The base of a 30 kg store robot joins wheels, castors and upper deck; 50 are needed a year. From the middle of the wheel axis (x across, y rearward, mm) it takes: axle blocks 30 × 60 at x ±101, with M6 screws at ±8, ±15 and 4 mm dowels at y ±25; front castors at (±48, −227), M6 on a 48 square; deck posts on M6 at (±66, −222), (±112, −128), (±62, 50); a fork on M6 at (±22, 13); a computer 150 × 160 rising through at y −86, its plugs in front, its cradle on M5 at (±92, −134) and (±92, −46); a laser unit coming out downward at y −276, on M4 at (±38, −268); M4 shell screws at (±90, −238), (±76, 120); M4 tray screws at (±103, −180), (±88, 76); and lead clips on M3 at (±111, −102). A castor arm up to 62 wide swings through from y 28 to 142, brakes reach in to x ±120 and their plates, from there to x ±116, bear on the base to take the braking torque, the covers leave 126 round the line from y −176 to 50, and a bump puts 300 N on the front castors.

Everything bolts to one level, so a flat plate will do: 6 mm 6061, laser-cut, with its threads, countersinks and dowel holes made in a jig. The outline is a slot 248 mm wide and 474 mm long, which leaves 2 mm to the covers.

The computer's opening is 154 × 164 mm, with a bay 96 mm wide in front for the plugs. The arm's opening widens from 46 to 70 mm. Notches at x ±119.5 clear the brakes, and the front is open so that the laser unit drops out.

The strips beside the computer are the weak place. Just ahead of the axle blocks, at y −30, they are 42.5 mm wide each. When the robot backs, the front castors' wheels swing 18 mm ahead of their pivots, to y −245: 300 N × 215 mm / 510 mm³ = 126 MPa, against about 275 MPa at yield, without counting the deck's help. Further back the blocks stiffen the plate.

The M6 screws that hold posts, fork and axle blocks come from below and are countersunk. Castors, cradle, tray and laser unit screw into threads in the plate, so they come off from underneath without loose nuts.

CAD program (CadQuery, mm):

```python
"""Chassis."""

import cadquery as cq

CLEAR = {2: 2.4, 3: 3.4, 4: 4.5, 5: 5.5, 6: 6.6}
CSK = 2.24  # head of an ISO 10642 screw, in diameters
PLATE = 6
ROOM = 0.5  # between pieces that are cut, bent or printed


def both(*spots):
    """Each spot on the left (+x) and on the right."""
    return [(side * x, y) for x, y in spots for side in (1, -1)]


TRACK = 320
BRAKE_BACK = -40
CASTOR_HOLES = 48
CHASSIS_R, NOSE_Y, TAIL_Y = 124, -176, 50  # the plan is a slot between these two centres
FRONT_CASTOR_X = 48
FRONT_CASTOR_Y = -227
FRONT_CASTORS = both((FRONT_CASTOR_X, FRONT_CASTOR_Y))
BLOCK_X = 101
BLOCK_SCREWS = both((8, 15), (8, -15))
BLOCK_DOWELS = [(0, 25), (0, -25)]
DOWEL_D = 4
BRAKE_NOTCH_X, BRAKE_NOTCH_L = TRACK / 2 + BRAKE_BACK - ROOM, 74
COUPLER_CLIPS = both((111, -102))
POSTS = both((66, -222), (112, -128), (62, 50))
ARM_NECK = 40
ARM_W = 62
ARM_FLARE = (56, 76)
ARM_END = 142
YOKE_BAR = 25
YOKE_SCREWS = both((22, 13))
COMPUTER = (150, 160, 52)
COMPUTER_Y = -86
CRADLE_SCREWS = both((92, COMPUTER_Y - 48), (92, COMPUTER_Y + 40))
PLUG_BAY = (96, -193)
SHELL_SCREWS = {"front": both((90, -238)), "rear": both((76, 120))}
TRAY_SCREWS = both((103, -180), (88, 76))
LIDAR_NOTCH = [(21, -255), (21, -268), (31, -268), (31, -310)]  # the laser comes out downward
LIDAR_PLATE_SCREWS = both((38, -268))


def cut_out(outline, radius):
    """A flat outline, all corners rounded."""
    return cq.Sketch().polygon(outline + outline[:1]).vertices().fillet(radius)


def mirrored(half):
    """An outline from the corners of its left half."""
    return half + [(-x, y) for x, y in half[::-1]]


def castor_screws(*castors):
    return [(x + a, y + b) for x, y in castors for a, b in both((CASTOR_HOLES / 2, -CASTOR_HOLES / 2), (CASTOR_HOLES / 2, CASTOR_HOLES / 2))]


def on_blocks(spots):
    return [(side * BLOCK_X + x, y) for side in (1, -1) for x, y in spots]


CHASSIS_SUNK = [*POSTS, *YOKE_SCREWS, *on_blocks(BLOCK_SCREWS)]
CHASSIS_TAPPED = {6: castor_screws(*FRONT_CASTORS), 5: CRADLE_SCREWS, 4: TRAY_SCREWS + LIDAR_PLATE_SCREWS, 3: COUPLER_CLIPS}


def drilled(plate, spots, diameter):
    """The plate with a through hole at each spot."""
    return plate.faces(">Z").workplane(origin=(0, 0, 0)).pushPoints(spots).hole(diameter)


def chassis_blank():
    neck, wide, front = ARM_NECK / 2 + 3, ARM_W / 2 + 4, YOKE_BAR - 1
    side, ahead, behind = COMPUTER[0] / 2 + 2, COMPUTER_Y - COMPUTER[1] / 2 - 2, COMPUTER_Y + COMPUTER[1] / 2 + 2
    bay = [(PLUG_BAY[0] / 2, PLUG_BAY[1]), (PLUG_BAY[0] / 2, ahead), (side, ahead), (side, behind)]
    arm = [(neck, front), (neck, ARM_FLARE[0] - 4), (wide, ARM_FLARE[1] - 4), (wide, ARM_END + 14)]

    blank = (
        cq.Workplane("XY")
        .pushPoints([(0, (NOSE_Y + TAIL_Y) / 2)])
        .slot2D(TAIL_Y - NOSE_Y + 2 * CHASSIS_R, 2 * CHASSIS_R, 90)
        .extrude(PLATE)
    )
    for half, radius in ((bay, 3), (arm, 4), (LIDAR_NOTCH, 4)):
        blank = blank.cut(cq.Workplane("XY").placeSketch(cut_out(mirrored(half), radius)).extrude(PLATE))
    brake_notches = (
        cq.Workplane("XY")
        .pushPoints(both((BRAKE_NOTCH_X + 10, 0)))
        .box(20, BRAKE_NOTCH_L, PLATE, centered=(True, True, False))
        .edges("|Z")
        .fillet(3)
    )
    blank = blank.cut(brake_notches)
    return drilled(blank, SHELL_SCREWS["front"] + SHELL_SCREWS["rear"], CLEAR[4])


# the screws are sunk from below, where the workplane's y points backward
chassis = (
    chassis_blank()
    .faces("<Z")
    .workplane(origin=(0, 0, 0))
    .pushPoints([(x, -y) for x, y in CHASSIS_SUNK])
    .cskHole(CLEAR[6], CSK * 6, 90)
)
for size, spots in CHASSIS_TAPPED.items():
    chassis = drilled(chassis, spots, size)
chassis = drilled(chassis, on_blocks(BLOCK_DOWELS), DOWEL_D)

result = chassis
```
